- Conductor that brings current through the wall of a vacuum pump: up to 6 A during the run-up, about 2 A afterwards, at 42 V.
- Distances run from the flat on which the plug socket stands, plus outward.
- Plug side, in air: the plug's contacts take a 1.5 mm pin that ends at +17 mm. It is plugged in by hand.
- Middle: an alumina bead with a 1.55 mm bore, from −3 to +2 mm. The joint is brazed and must hold high vacuum.
- Vacuum side: the metal disc that carries the beads ends at −7 mm. Behind it a stranded wire is laid along the pin and soldered. A 7 mm insulating sleeve, starting at the disc, covers the joint and must also grip the wire beyond the pin.
- Each pump takes eight, two of them spare and unwired, which makes 8,000 a year.

The bead decides the metal. Copper would conduct better, but it expands more than twice as much as alumina and would shrink away from the bead as the braze cools. Kovar stays close to the ceramic.

Its higher resistance does little harm on such a short pin: 0.49 × 0.028 / 1.77 = 0.008 Ω, which makes 0.3 W at 6 A.

The pin is a plain 1.5 mm rod, 28 mm long. With no shoulder it slides straight through the bead, and the 0.025 mm gap all round fills with braze. It is solid, so gas has no way along it.

The outer end has a 0.4 mm chamfer that leads it into the plug's contact. The tail stands 4 mm out behind the disc, long enough to lap and solder the wire, and leaves 3 mm of the sleeve to grip the wire.

At 8,000 a year the pins are cut from wire and pointed in a cold header, then tumbled. They are nickel-plated after brazing.

The model, in CadQuery:

```python
"""Contact pin."""

import cadquery as cq

PIN_D = 1.5
PIN_H = 17
PIN_TAIL = 4
FEED_T = 7

result = (
    cq.Workplane("XY", origin=(0, 0, -FEED_T - PIN_TAIL))
    .circle(PIN_D / 2)
    .extrude(FEED_T + PIN_TAIL + PIN_H)
    .faces(">Z")
    .edges()
    .chamfer(0.4)
)
```
